Design the front wall of a small wooden box that holds a coffee grinder's drawer. The box is 82 mm square inside and 98 mm outside, and the wall fills the 77 mm between the base and top boards.

The side walls are beech, 8 mm thick. Their ends run 4 mm forward of the box's inside line, and this wall joins them there and should hide their end grain. Measured from the middle of the wall's lower edge, the drawer is 61 mm wide and 30 mm high and slides on the base board. Its upper outer edges are bevelled by 1 mm. The drawer's front panel, 70 mm wide and 34 mm high, closes against the wall's outer face and must cover the opening.

The drawer should run freely but leave little room for grounds to escape. The joint helps to carry a 4.1 N m twist when the grinder jams. Use is dry and indoors; we make 20,000 a year.

Beech to match the side walls, routed from planed board, then stained and varnished with the glue faces left bare. The wall is 98 × 77 × 8 mm.

Each end is rebated 4 mm deep over a width of 8 mm. The remaining 4 mm lip laps over the side wall's end, hides the end grain and gives glue faces in two directions, which suits the twist. The outer corners are rounded to 4 mm, the lip's own thickness, so the curve runs out flush with the side wall.

The opening is 62 × 30.8 mm and open at the bottom, so the drawer slides straight on the base. That leaves 0.5 mm a side and 0.8 mm above. Its upper corners have a 1.5 mm radius, since a router can't cut them sharp, and the drawer's bevels clear them even when it is pushed to one side. The front panel overlaps the opening by 4 mm at each side and 3.2 mm above.

CAD program (CadQuery, mm):

```python
"""Front wall, from the middle of its inner face: y is up, z is outward, and the lower edge is at y = -38.5."""

import cadquery as cq

BOX, BOX_H, CORNER_R = 98, 77, 4
WALL_T, REBATE = 8, 4
DRAWER_W = 61
DRAWER_H = 30
DRAWER_PLAY = 0.5
HEADROOM, OPENING_R = 0.8, 1.5
OPENING_W, OPENING_H = DRAWER_W + 2 * DRAWER_PLAY, DRAWER_H + HEADROOM
UP = (True, True, False)
PANEL = (True, False, False)


def make_back_wall():
    rebates = (
        cq.Workplane("XY")
        .rarray(BOX - WALL_T, 1, 2, 1)
        .rect(WALL_T, BOX_H)
        .extrude(REBATE)
    )
    return (
        cq.Workplane("XY")
        .box(BOX, BOX_H, WALL_T, centered=UP)
        .edges("|Y and >Z")
        .fillet(CORNER_R)
        .cut(rebates)
    )


opening = (
    cq.Workplane("XY")
    .box(OPENING_W, OPENING_H, WALL_T, centered=PANEL)
    .edges("|Z and >Y")
    .fillet(OPENING_R)
    .translate((0, -BOX_H / 2, 0))
)

result = make_back_wall().cut(opening)
```
